Datum: the centre of a 104 mm iron drum; x runs across the shoe, y towards its crown.

- Two identical shoes, face to face, grip the drum and lock a spindle.
- At x = +70 a 10 mm shaft passes through both. Its 16 mm shoulder pulls one shoe at y = 21; an M10 nut, 16 mm across flats, pulls the other at the same height and mustn't turn.
- At x = −70 the end of an M10 screw supports each shoe at y = 21.
- At both places a spring, 14 mm outside and 24 mm long, parts the shoes; its ends lie at y = ±12.
- Room: 180 mm in diameter and 25 mm along the axis.
- Load: 4.8 kN at each end, 9.6 kN on the drum.
- Oily. 1,200 a year.

Pulling the two ends bends the crown over the drum and puts its outside in tension. Ductile iron takes that better than grey iron, and it casts to this shape, so only the working faces are milled.

The shoe is 22 mm wide, leaving 3 mm of the room's length. The arc is 13 mm thick, bored to the drum, and must be tested in bending. Pressure is about 9,600 / (104 × 22) = 4 MPa. Each shoe stops 4 mm short of the centre line, so the pair keeps an 8 mm gap to close as it wears.

One pattern serves both shoes. At +70 an 11 mm hole passes the shaft, and a 16.2 mm slot, 3 mm deep, either holds the nut's flats or clears the shoulder. At −70 a 10.5 mm socket keeps the screw's end in place. Cups of 15 mm hold the springs, with 9 mm of iron between each cup and the seat above.

CAD program (CadQuery, mm):

```python
"""Shoe."""

import cadquery as cq

SCREWS = {4: (0.7, 4.5, 7, 3), 5: (0.8, 5.5, 8.5, 4), 6: (1, 6.6, 10, 5), 8: (1.25, 9, 13, 6), 10: (1.5, 11, 16, 8)}
DRAFT = 1
BRAKE_R = 52
SHOE_T = 22
SHOE_R = 65
SHOE_END = 82
SHOE_GAP = 4
SHOE_EAR = 24
SHOE_SEAT = 21
CLAMP_X, CUP_D, CUP_FLOOR, NUT_SLOT, NUT_SLOT_AT, SOCKET_D = 70, 15, 12, 16.2, 65.5, 10.5


def shoe_casting():
    plan = (
        cq.Sketch()
        .circle(SHOE_R)
        .rect(2 * SHOE_END, 2 * SHOE_EAR)
        .circle(BRAKE_R - 2, mode="s")
        .push([(0, SHOE_GAP - SHOE_R)])
        .rect(3 * SHOE_END, 2 * SHOE_R, mode="s")
        .reset()
        .clean()
        .vertices(">Y")
        .fillet(3)
        .reset()
    )
    return (
        cq.Workplane("XY", origin=(0, 0, -SHOE_T / 2))
        .placeSketch(plan)
        .extrude(SHOE_T + 2, taper=DRAFT)
    )


seat = cq.Workplane("XZ", origin=(0, SHOE_SEAT, 0))
nut_slot = (  # keeps the nut from turning
    seat.center(SHOE_END, 0)
    .slot2D(2 * (SHOE_END - NUT_SLOT_AT) + NUT_SLOT, NUT_SLOT)
    .extrude(-20)
)
socket = (
    cq.Workplane("XZ", origin=(-CLAMP_X, SHOE_SEAT, 0))
    .circle(SOCKET_D / 2)
    .extrude(-20)
)
cups = (
    cq.Workplane("XZ")
    .pushPoints([(-CLAMP_X, 0), (CLAMP_X, 0)])
    .circle(CUP_D / 2)
    .extrude(-CUP_FLOOR)
)
screw_hole = (
    cq.Workplane("XZ", origin=(CLAMP_X, 0, 0))
    .circle(SCREWS[10][1] / 2)
    .extrude(-SHOE_SEAT)
)

result = (
    shoe_casting()
    .intersect(cq.Workplane("XY").box(3 * SHOE_END, 3 * SHOE_END, SHOE_T))
    .cut(cq.Workplane("XY").cylinder(SHOE_T, BRAKE_R))
    .cut(nut_slot)
    .cut(socket)
    .cut(cups)
    .cut(screw_hole)
)
```
